- Holds a worm gearmotor, 5.7 kg, that drives a vertical lift chain.
- Datum: deck top under the output shaft; X along the vehicle, Y along the shaft, chain at Y 0.
- Gearbox: mounting face at Y −25, shaft 84 above the deck, 60 mm spigot, four M6 threads on a 75 mm circle at 45°. The gearbox lies on the −Y side. The chain wheel's body begins at Y −8.5.
- Deck: four M10 threads at X ±64, Y 8 and 32.
- Room: X −180 to 88, Y ±108.
- Chain pull upward: 630 N in work, 1,350 N peak, at 34.6 mm radius.
- 150 a year, dry, inside a closed mast.

The pull acts 22.5 mm beside the upright's middle: 1,350 × 22.5 = 30 Nm. The upright is 156 wide and 5 thick at its foot, so it sees 30,400 / 650 = 47 MPa.

The foot is folded toward the chain, where the deck's threads lie. The chain's line then passes only 8 mm from the nearer bolt row, so the bending in the foot falls to 11 Nm there. The drive torque, 1,350 × 0.0346 = 47 Nm, goes into bolts 128 mm apart.

One folded piece of 5 mm S235 does it without a weld. A 60.3 mm hole centres the gearbox by its spigot, so the four 6.6 mm holes only clamp. The upright rises 132 mm and its upper corners are cut off. With its far face at Y −20 it leaves 11.5 mm to the chain wheel, enough for 6 mm screw heads.

The model, in OpenSCAD:

```openscad
// Drive bracket. Z is up; the brief's datum, on the deck under the output shaft, lies at (40, 0, 346) here.

$fn = 96;
eps = 0.5;

PLATE_T = 5;
BEND_R = PLATE_T;  // inside the bend
CLEAR_6 = 6.6;  // clearance holes, ISO 273
CLEAR_10 = 11;
SIDES = [-1, 1];
DECK_Z = 346;

CHAIN_X = 40;
CHAIN_Z = 430;
GEAR_Y = -25;
GEAR_PCD = 75;
GEAR_SPIGOT = 60;
FOOT_Y = 46;

x0 = CHAIN_X - 78;
x1 = CHAIN_X + 78;
top = CHAIN_Z + 48;

function arc(centre, r, from, to, steps = 24) =
    [for (i = [0 : steps]) let (a = from + (to - from) * i / steps) centre + r * [cos(a), sin(a)]];

// The bent sheet, seen along x: y to the right, z up
module section() {
    bend = [GEAR_Y, DECK_Z] + (BEND_R + PLATE_T) * [1, 1];
    polygon(concat(
        [[FOOT_Y, DECK_Z]],
        arc(bend, BEND_R + PLATE_T, 270, 180),
        [[GEAR_Y, top + eps], [GEAR_Y + PLATE_T, top + eps]],
        arc(bend, BEND_R, 180, 270),
        [[FOOT_Y, DECK_Z + PLATE_T]]
    ));
}

// The outline of the upright plate, seen from the front; it runs on below the deck
module front() {
    polygon([
        [x0, DECK_Z - eps], [x1, DECK_Z - eps], [x1, DECK_Z + 30],
        [x1 - 32, top], [x0 + 32, top], [x0, DECK_Z + 30]
    ]);
}

module bracket() {
    intersection() {
        translate([x0 - eps, 0, 0])
            rotate([90, 0, 90])
                linear_extrude(x1 - x0 + 2 * eps)
                    section();
        translate([0, FOOT_Y + eps, 0])
            rotate([90, 0, 0])
                linear_extrude(FOOT_Y - GEAR_Y + 2 * eps)
                    front();
    }
}

module hole(d) {
    translate([0, 0, -eps])
        cylinder(d = d, h = PLATE_T + 2 * eps);
}

difference() {
    bracket();

    // Gearbox spigot and screws
    translate([CHAIN_X, GEAR_Y, CHAIN_Z])
        rotate([-90, 0, 0]) {
            hole(GEAR_SPIGOT + 0.3);
            for (k = [0 : 3])
                rotate([0, 0, 45 + 90 * k])
                    translate([GEAR_PCD / 2, 0, 0])
                        hole(CLEAR_6);
        }

    // Screws to the deck
    for (s = SIDES, y = [8, 32])
        translate([CHAIN_X + s * 64, y, DECK_Z])
            hole(CLEAR_10);
}
```
